A freezer rack is pulled out by a handle on its flat end wall, with up to 150 N at the middle of the grip when ice holds the rack. At rest the handle must hang within 10 mm of the wall, yet let a fingertip get behind it; raised, it must take the fingers of one hand.

It turns in two saddles, which are slid onto its ends and only then welded to the wall. Their common axis is horizontal, 3 mm off the wall. Measured from the wall's middle, the saddles cover 43.5 to 55.5 mm on each side, and their inside width is 5.5 mm. They cannot hold the handle endwise, so it must keep itself in place. The wall is 140 mm wide. It should fall back by its own weight. Make 4,000 a year, for use at -80 °C.

One bent wire can be grip, legs and pivots together. A 5 mm wire fits the saddles with 0.5 mm of play. At 150 N the bending moment is 75 N x 49.5 mm, which gives 300 MPa. Annealed 304 yields at 215 MPa, so the wire is hard-drawn, with 600 MPa or more.

The wire former uses one radius throughout, 5 mm inside. The ends turn inward and reach 4.5 mm past the saddles. The legs stand outside them, 124 mm apart on centres, and their bends begin 1 mm inside the saddles' outer edges. The handle therefore cannot slide out either way.

The grip hangs 27 mm below the axis. Swung out level, it leaves 27.5 mm for the fingers. A slight knee in each leg rests on the wall, and the grip below it stands 2 mm clear for a fingertip. Folded, the handle stands out 7 mm. The tips are chamfered by 0.5 mm.

CAD program (OpenSCAD, mm):

```openscad
// Bail. A wire handle that hangs from its two inturned ends, which lie on the y axis; +x points away from the wall.

$fn = 96;

WIRE_D = 5;
BAIL_WIDTH = 124;
BAIL_DROP = 27;
BAIL_R = 7.5;
PIVOT_LENGTH = 23;  // from the leg to the tip
TIP_CHAMFER = 0.5;
PIVOT_OFFSET = 3;  // from the face of the end wall, on which the wire bears when it is pushed
KNEE_IN = PIVOT_OFFSET - WIRE_D / 2;  // a slight knee halfway down each leg rests on the wall
GRIP_OUT = 1.5;  // beyond the pivots: a fingertip finds 2 behind the hanging grip

leg = BAIL_WIDTH / 2;
tip = leg - PIVOT_LENGTH;
half = [[0, tip, 0], [0, leg, 0], [-KNEE_IN, leg, -BAIL_DROP / 2], [GRIP_OUT, leg, -BAIL_DROP]];
path = [
    for (p = half) [p.x, -p.y, p.z],
    for (i = [len(half) - 1 : -1 : 0]) half[i]
];
last = len(path) - 1;

function unit(v) = v / norm(v);

// v turned by angle a about the unit vector k
function turn(v, k, a) = v * cos(a) + cross(k, v) * sin(a) + k * (k * v) * (1 - cos(a));

// Direction of the straight after corner i, and the axis and angle of the bend at corner i
function dir(i) = unit(path[i + 1] - path[i]);
function bend_axis(i) = unit(cross(dir(i - 1), dir(i)));
function bend_angle(i) = acos(dir(i - 1) * dir(i));

// Where each section starts, carried along the wire without twist
function side(i) = i == 0 ? [1, 0, 0] : turn(side(i - 1), bend_axis(i), bend_angle(i));

// Circular section of radius r at p, square to the direction d
function ring(p, d, s, r) = [
    for (j = [0 : $fn - 1])
        let (a = 360 * j / $fn)
        p + r * (s * cos(a) + cross(d, s) * sin(a))
];

// Sections round the bend at corner i
function bend(i) =
    let (
        d = dir(i - 1),
        s = side(i - 1),
        k = bend_axis(i),
        angle = bend_angle(i),
        start = path[i] - d * BAIL_R * tan(angle / 2),
        centre = start + BAIL_R * cross(k, d),
        steps = ceil(angle * $fn / 360)
    )
    [
        for (n = [0 : steps])
            let (a = angle * n / steps)
            ring(centre + turn(start - centre, k, a), turn(d, k, a), turn(s, k, a), WIRE_D / 2)
    ];

module wire(rings) {
    n = len(rings[0]);
    m = len(rings);
    polyhedron(
        points = [for (r = rings) each r],
        faces = [
            [for (j = [0 : n - 1]) j],
            for (i = [0 : m - 2])
                for (j = [0 : n - 1])
                    let (k = (j + 1) % n)
                    [i * n + k, i * n + j, (i + 1) * n + j, (i + 1) * n + k],
            [for (j = [n - 1 : -1 : 0]) (m - 1) * n + j]
        ],
        convexity = 4
    );
}

first_dir = dir(0);
last_dir = dir(last - 1);
last_side = side(last - 1);

wire([
    ring(path[0], first_dir, side(0), WIRE_D / 2 - TIP_CHAMFER),
    ring(path[0] + TIP_CHAMFER * first_dir, first_dir, side(0), WIRE_D / 2),
    for (i = [1 : last - 1]) each bend(i),
    ring(path[last] - TIP_CHAMFER * last_dir, last_dir, last_side, WIRE_D / 2),
    ring(path[last], last_dir, last_side, WIRE_D / 2 - TIP_CHAMFER)
]);
```
